Design the barrel length where meal enters a 70 mm extruder screw. 200 a year. Datum: its die-side face, and the axis.

- At 0: an equal barrel end, drawn up by a clamp. The clamp's groove fits a 160 mm lip, 10 mm thick at the rim and 15 mm at 124 mm. Behind it the clamp's bore is 132 mm.
- Inside: liners of 89.95 mm, up to 285. An M10 screw from below, at 95, enters the liner's pit.
- At 290: a 200 mm housing flange with four M14 bolts on a 170 mm circle, at 45° to the vertical. A cap of 119.95 mm stands 5 mm proud of it.
- On top, centred at 139: a funnel made for a 124 mm cylinder. Its throat is 98 mm long and 68 wide. Its M5 screws sit 45° to each side, 32 mm before and behind centre.

It carries 51 kN of pull and may reach 160 °C. The liner's opening will follow yours.

Cut from 200 mm bar, this piece would waste most of the metal, so it is sand-cast in steel round a core and turned all over. The 90 mm bore is ground straight through in one pass, and a 120 mm recess, 5 mm deep, takes the cap.

The body is 124 mm, as the funnel asks, which leaves a 17 mm wall. That is enough for M5 threads 10 mm deep that don't break into the bore. The flange is 22 mm thick, with 15.5 mm holes.

The inlet is 88 × 56 mm, inside the funnel's throat all round, which leaves a ledge of 5 to 6 mm where a little meal can settle. Its corners have a 10 mm radius for the milling cutter. Beside it about 4,600 mm² of wall remains: 51 kN gives 11 MPa on average, before the bending that a one-sided opening adds. The M10 thread goes through the wall underneath.

CAD program (FreeCAD, mm):

```python
"""Feed barrel. z runs along the axis from the die-side face, and +x is up; the _X places count along the machine, where that face is at -345."""

import math

import FreeCAD as App
import Part
from FreeCAD import Vector

PITCH = {5: 0.8}
CLEAR = {14: 15.5}

HOUSING_X = -55
BARREL_D = 124
LINER_D = 90
CLAMP_X = -345
LIP_D, LIP_RIM, LIP_ROOT = 160, 10, 15  # tapered lips that the clamp draws together
FLANGE_D, FLANGE_Z = 200, 268
SEAT_D, SEAT_Z = 120, 285
LENGTH = HOUSING_X - CLAMP_X
LOCATOR_X = -250
INLET_X, INLET_L, INLET_W, INLET_R = -206, 88, 56, 10
FUNNEL_SCREW = 32
INLET_Z = INLET_X - CLAMP_X
C = 1  # square outer corners broken by 45 degrees


def radial(d, length, z, turn, start=0):
    """A cylinder pointing out from a turned piece's axis at z, turned from +x, its near end at radius start."""
    out = Vector(math.cos(math.radians(turn)), math.sin(math.radians(turn)), 0)
    return Part.makeCylinder(d / 2, length, Vector(0, 0, z) + out * start, out)


# turned body, as (radius, z)
outside = [
    (LIP_D / 2 - C, 0),
    (LIP_D / 2, C),
    (LIP_D / 2, LIP_RIM),
    (BARREL_D / 2, LIP_ROOT),
    (BARREL_D / 2, FLANGE_Z),
    (FLANGE_D / 2 - C, FLANGE_Z),
    (FLANGE_D / 2, FLANGE_Z + C),
    (FLANGE_D / 2, LENGTH - C),
    (FLANGE_D / 2 - C, LENGTH),
]
inside = [
    (SEAT_D / 2 + C, LENGTH),
    (SEAT_D / 2, LENGTH - C),
    (SEAT_D / 2, SEAT_Z),
    (LINER_D / 2 + C, SEAT_Z),
    (LINER_D / 2, SEAT_Z - C),
    (LINER_D / 2, C),
    (LINER_D / 2 + C, 0),
]
points = [Vector(r, 0, z) for r, z in outside + inside]
profile = Part.Face(Part.makePolygon(points + points[:1]))
barrel = profile.revolve(Vector(0, 0, 0), Vector(0, 0, 1), 360)

# inlet, through the +x wall only
inlet = Part.makeBox(BARREL_D, INLET_W, INLET_L, Vector(0, -INLET_W / 2, INLET_Z - INLET_L / 2))
corners = [e for e in inlet.Edges if abs(e.tangentAt(e.FirstParameter).x) > 0.99]
barrel = barrel.cut(inlet.makeFillet(INLET_R, corners))

# barrel bolts through the flange
for turn in (45, 135, 225, 315):
    x, y = 85 * math.cos(math.radians(turn)), 85 * math.sin(math.radians(turn))
    bolt = Part.makeCylinder(CLEAR[14] / 2, LENGTH - LIP_ROOT, Vector(x, y, LIP_ROOT))
    barrel = barrel.cut(bolt)

# locator hole
locator = radial(10, BARREL_D, LOCATOR_X - CLAMP_X, 180)
barrel = barrel.cut(locator)

# funnel screws: blind M5 threads, drilled three pitches deeper
thread_end = BARREL_D / 2 - 10
for turn in (-45, 45):
    for d, start in ((5, thread_end), (round(5 - PITCH[5], 1), thread_end - 3 * PITCH[5])):
        for z in (INLET_Z - FUNNEL_SCREW, INLET_Z + FUNNEL_SCREW):
            barrel = barrel.cut(radial(d, BARREL_D / 2, z, turn, start))

result = barrel
Part.show(result)
```
